Design the front shell of a 415 V watertight cable connector. Datum: rear joint, z = 0, z forward, y up.
- Plug: shroud 69.5 mm outside, 67 deep from the mouth at z = 77.5; ridge 6 wide, 3 high at 6 o'clock. A flat lid gasket, 65.6 to 85 diameter, closes the mouth.
- Contact insert: 59.8 diameter, seated at z = 3.5. Its back seats at z = 0; cups pass through on a 36.5 circle, 22.6 diameter at 6 o'clock, 20.6 at the other quarters. Axial screw 3.9.
- Snap-on collar, z = 55.5 to 71.5: bore 77.1, front lip 3 thick, bore 75.9; keyway 12.5 wide, radius 40.7, at 6 o'clock.
- Lid: 4 mm pin at y = 55, z = 48; knuckle 32.2 wide.
- Handle: flange 80 round merged with 70 square, bore 65, four 3.9 screws on 55.5 square, 8.2 sockets, O-ring 64x2. Pull 670 N.
Outdoors; 10,000 yearly.

The shell is live-side insulation and takes knocks, so I mould it in flame-retardant nylon, with slides for the hinge.

The bore tapers half a degree, from 71.5 mm at the mouth to 70.3 mm at 67 mm deep, which still leaves the shroud 0.8 mm. A rib outside covers the keyway and also keys the collar. The mouth narrows to a 0.8 mm land, wider only round the keyway, so that a modest force sinks it into the gasket. Behind it, a 75.8 mm groove and a 77.4 mm barb hold the collar's lip.

The 3.5 mm floor is clamped between insert and back, with 21 and 23 mm holes for the cups. The hinge block is hollow, to avoid a thick lump. Its holes are 3.9 mm, so the 4 mm pin presses in.

At the rear, a short spigot carries the O-ring in a groove 1.5 mm deep, which squeezes it 25%. Four bosses, 7 mm long, enter the handle and locate it. Each screw carries 670 / 4 = 168 N.

The model, in CadQuery:

```python
"""Front housing."""

import cadquery as cq
from math import cos, radians, sin, tan

DRAFT = 0.5
SLOPE = tan(radians(DRAFT))
WALL = 3
PLAY = 0.3
BLEND = 0.8
BORE_R, NOSE_R, PITCH_R = 35.75, 29.9, 36.5 / 2
PHASE_PIN, EARTH_PIN = 8, 10
PHASES, EARTH = (0, 90, 180), 270
CONTACTS = [*((angle, PHASE_PIN) for angle in PHASES), (EARTH, EARTH_PIN)]
KEYWAY_W, KEYWAY_R = 8, 38.9
MOUTH_Z = 77.5
FLOOR_Z = 3.5
BODY_R, NECK_R = 39, 37.9
LAND_R, LAND_W = BORE_R + 0.7, 0.8  # the mouth's sealing land
KEY_RIB_W, KEY_RIB_R = 13, 41  # covers the keyway
SQUARE, SCREW_PITCH, EAR_T = 70, 55.5, 4.5
EAR_R = (SQUARE - SCREW_PITCH) / 2
DOWEL_R, DOWEL_L = 3.9, 7  # screw bosses that enter the handle
PILOT_R, CLEAR_R = 1.55, 2.2
HINGE_Y, HINGE_Z = 55, 48
BLOCK_W, BLOCK_EDGE, CHEEK_R, CHEEK_GAP, ROOF_Z, ROOF_SLANT = 40, 0.8, 7.2, 32, 40, 16.5
CHEEK_HOLE = 3.9
GROOVE_W = 2.6
GROOVE_H = 1.5
HOUSING_SEAL_D = 64
STRETCH = 0.6
COLLAR_Z = 55.5
COLLAR_L = 16
COLLAR_LIP, COLLAR_CATCH = 3, 0.8  # the thin neck gives as the lip snaps over its barb
NECK_Z = COLLAR_Z + COLLAR_L - COLLAR_LIP - 0.15
BARREL_OVER = 4
HINGE = cq.Plane((0, HINGE_Y, HINGE_Z), (0, 0, 1), (-1, 0, 0))  # x forward, y up


def revolved(*outline):
    """An outline of (r, z) turned about Z."""
    return cq.Workplane("XZ").polyline(outline).close().revolve(360, (0, 0, 0), (0, 1, 0))


def annulus(r0, r1, z0, z1):
    return revolved((r0, z0), (r1, z0), (r1, z1), (r0, z1))


def post(r, root, tip, draft=DRAFT, rounded=0):
    """A round post, or the core of a hole, that narrows from its root; its tip may be rounded."""
    body = revolved((0, root), (r, root), (r - abs(tip - root) * tan(radians(draft)), tip), (0, tip))
    if rounded:
        body = body.edges(">Z" if tip > root else "<Z").fillet(rounded)
    return body


def bar(width, height, root, tip, corner=0, draft=DRAFT):
    """A rectangular post that narrows from its root."""
    profile = cq.Sketch().rect(width, height)
    if corner:
        profile = profile.vertices().fillet(corner).reset()
    plane = cq.Plane((0, 0, root), (1, 0, 0), (0, 0, 1 if tip > root else -1))
    return cq.Workplane(plane).placeSketch(profile).extrude(abs(tip - root), taper=draft)


def key(width, r, root, tip, corner=0):
    """The keyway, or the rib over it: a strip of a cylinder at 6 o'clock."""
    body = post(r, root, tip).intersect(bar(width, 20, root, tip).translate((0, -r, 0)))
    if corner:
        outer = cq.selectors.BoxSelector((-width, -r - 1, root + 1), (width, -r + 5, tip - 1))
        body = body.edges(outer).fillet(corner)
    return body


def seal_groove(seal_d, z0, z1):
    seat = (seal_d + STRETCH) / 2
    return annulus(seat, seat + GROOVE_W, z0, z1)


def contact(angle):
    """The place of a cup; its X points outward."""
    return cq.Location((0, 0, 0), (0, 0, 1), angle) * cq.Location((PITCH_R, 0, 0))


def roof(z, depth=0):
    """A point in the hinge's plane, this deep under the sloping roof of the hinge block."""
    return z - HINGE_Z, (CHEEK_R - depth) / cos(radians(ROOF_SLANT)) + (z - HINGE_Z) * tan(radians(ROOF_SLANT))


def between_cheeks(start=0):
    return bar(CHEEK_GAP + 2 * SLOPE * MOUTH_Z, 4 * HINGE_Y, MOUTH_Z, start)


def hinge_block():
    end = radians(90 + ROOF_SLANT)
    block = (
        cq.Workplane(HINGE)
        .moveTo(CHEEK_R, 0)
        .threePointArc(
            (CHEEK_R * cos(end / 2), CHEEK_R * sin(end / 2)),
            (CHEEK_R * cos(end), CHEEK_R * sin(end)),
        )
        .lineTo(*roof(0))
        .lineTo(-HINGE_Z, -25)
        .lineTo(CHEEK_R, -25)
        .close()
        .extrude(BLOCK_W, both=True)
        .intersect(bar(BLOCK_W, 3 * HINGE_Y, 0, MOUTH_Z))
    )
    rim = cq.selectors.BoxSelector((-BLOCK_W, BODY_R, 1), (BLOCK_W, 2 * HINGE_Y, MOUTH_Z))
    block = block.faces("<X or >X").edges(rim).fillet(BLOCK_EDGE)
    pocket = (
        cq.Workplane(HINGE)
        .polyline([(WALL - HINGE_Z, -25), (10, -25), (10, 10), (ROOF_Z - HINGE_Z, 10), roof(ROOF_Z, 2.5), roof(WALL, 2.5)])
        .close()
        .extrude(BLOCK_W, both=True)
        .intersect(between_cheeks())
    )
    return block.cut(pocket)


def placed(points, body):
    """A copy of the body at each point of a workplane."""
    return points.eachpoint(lambda loc: body.val().moved(loc))


catch, barb = COLLAR_Z + COLLAR_L, NECK_R + COLLAR_CATCH
housing = (
    revolved((0, 0), (BODY_R, 0), (BODY_R - NECK_Z * SLOPE, NECK_Z), (NECK_R, NECK_Z), (NECK_R, catch),
             (barb, catch), (barb, catch + 1), (LAND_R + LAND_W, MOUTH_Z), (0, MOUTH_Z))
    .union(key(KEY_RIB_W, KEY_RIB_R, 0, MOUTH_Z, BLEND))
    .union(bar(SQUARE, SQUARE, 0, EAR_T, EAR_R))
    .union(bar(SQUARE - 2, SQUARE - 2, EAR_T, EAR_T + 5.8, EAR_R - 1, draft=45))
    .union(hinge_block())
    .cut(cq.Workplane(HINGE).circle(CHEEK_HOLE / 2).extrude(BLOCK_W / 2, both=True))
    # Socket, with a lead-in that leaves a narrow sealing land
    .cut(post(BORE_R, MOUTH_Z, FLOOR_Z, rounded=BLEND))
    .cut(post(LAND_R, MOUTH_Z, MOUTH_Z - 1, draft=45))
    .cut(key(KEYWAY_W, KEYWAY_R, MOUTH_Z, FLOOR_Z))
)

# Floor that the contact insert is clamped to
for angle, pin in CONTACTS:
    housing = housing.cut(post(pin / 2 + BARREL_OVER + 2.5, 0, FLOOR_Z).val().moved(contact(angle)))
housing = housing.cut(post(CLEAR_R, 0, FLOOR_Z))

# Spigot, seal groove and screw bosses toward the handle
screws = cq.Workplane("XY").rarray(SCREW_PITCH, SCREW_PITCH, 2, 2)
housing = (
    housing.union(annulus(NOSE_R + PLAY, (HOUSING_SEAL_D + STRETCH) / 2, -2.5, 0))
    .cut(seal_groove(HOUSING_SEAL_D, 0, GROOVE_H))
    .union(placed(screws, post(DOWEL_R, 0, -DOWEL_L, draft=2)))
    .cut(placed(screws, post(PILOT_R, -DOWEL_L, EAR_T + 2)))
)
for side in (-9, 9):
    ears = cq.Workplane("XY").polarArray(BODY_R - 0.6, 45 + side, 360, 4)
    housing = housing.cut(placed(ears, post(1.6, 0, EAR_T, draft=4)))  # coring of the ears
cheeks = cq.Workplane("XY").pushPoints([(x * (BLOCK_W + CHEEK_GAP) / 4, SQUARE / 2 - 1.5) for x in (-1, 1)])
housing = housing.cut(placed(cheeks, post(1.3, 0, EAR_T, draft=4)))  # coring under the cheeks

result = housing
```
